Each drawer of a delivery robot has a front that wraps round both corners of the cabinet. This part is its visible face.

Seen from the front, with x from the robot's middle, y from its centre (front negative) and z from the drawer front's lower edge:
- Behind it is a shallow frame, 269 high. Its front is at y −268.5, and its corners have a 43.5 mm radius.
- The finished outline must match the robot's: 490 wide, front at y −270, corners 45.
- The cabinet's side panels begin at y −222. Leave a seam of about 2 mm.
- Drawer fronts repeat every 272.
- A 16 mm lock barrel comes through at x 203, z 205.
- A pull on the lock is taken by the frame, not by this part. Hands and disinfectant touch it daily.
- 600 a year.

A single sheet with two rolled corners gives an unbroken face and needs no press tool. It is 1.5 mm 5052 aluminium, which fills the space between the frame and the robot's outline.

The corners are rolled to 45 mm outside. The ends stop at y −224, 2 mm short of the side panels. That is only 1 mm past the curve, and rolls leave the end of a sheet flat, so the blank has about 50 mm to spare at each end, which is trimmed off after rolling. The height equals the frame's 269, so neighbouring fronts are 3 mm apart and the frame backs both long edges.

The lock needs care. The curve begins at x 200, so the hole at x 203 lies across its start. Cut in the flat blank, it would be drawn out of shape in rolling, so it is drilled afterwards, at 17 mm for 0.5 clearance all round. The skin is then welded to the frame, and both are powder-coated white as one piece.

The part in build123d (millimetres):

```python
"""Front skin."""

from functools import cache
from build123d import *

UP = (0, 0, 1)
BACK = (0, 1, 0)
WIDTH, CORNER = 490, 45
DEPTH = 540
SIDE_X, END_Y = WIDTH / 2, DEPTH / 2
FRONT_H = 269
LOCK_D, LOCK_X, LOCK_Z = 16, 203, 205
PANEL_T = 1.5
FACE_Y = 222
PANEL_SEAM = 2


def on(point, way):
    """The place at point whose z axis runs along way."""
    return Location(Plane(point, z_dir=way))


def bent(plane, path, t, r=None):
    """The section of a sheet that lies to the left of path, with square bends of inside radius r."""
    path, r = [Vector(p) for p in path], r or t
    ways = [(b - a).normalized() for a, b in zip(path, path[1:])]
    lefts = [Vector(-w.Y, w.X) * t for w in ways]
    other = [p + n for p, n in zip(path, [lefts[0], *(a + b for a, b in zip(lefts, lefts[1:])), lefts[-1]])]
    turns_left = [a.cross(b).Z > 0 for a, b in zip(ways, ways[1:])]
    with BuildSketch(plane) as strip:
        with BuildLine():
            FilletPolyline(*path, radius=[r + t * left for left in turns_left])
            FilletPolyline(*other, radius=[r + t * (not left) for left in turns_left])
            Line(path[0], other[0])
            Line(path[-1], other[-1])
        make_face()
    return strip.sketch


def drill(d, points, way=UP, reach=1200):
    """Through holes along way, reach to either side of each point."""
    with Locations(*[on(p, way) for p in points]):
        Cylinder(d / 2, 2 * reach, mode=Mode.SUBTRACT)


def wrap(way):
    """The section of a panel that wraps both corners of one end."""
    seam = (FACE_Y + PANEL_SEAM) * way
    return bent(Plane.XY, [(way * SIDE_X, seam), (way * SIDE_X, way * END_Y), (-way * SIDE_X, way * END_Y), (-way * SIDE_X, seam)], PANEL_T, CORNER - PANEL_T)


@cache
def make_front_skin():
    with BuildPart() as skin:
        extrude(wrap(-1), amount=FRONT_H, dir=UP)
        drill(LOCK_D + 1, [(LOCK_X, -END_Y, LOCK_Z)], BACK, 10)
    return skin.part


result = make_front_skin()
```
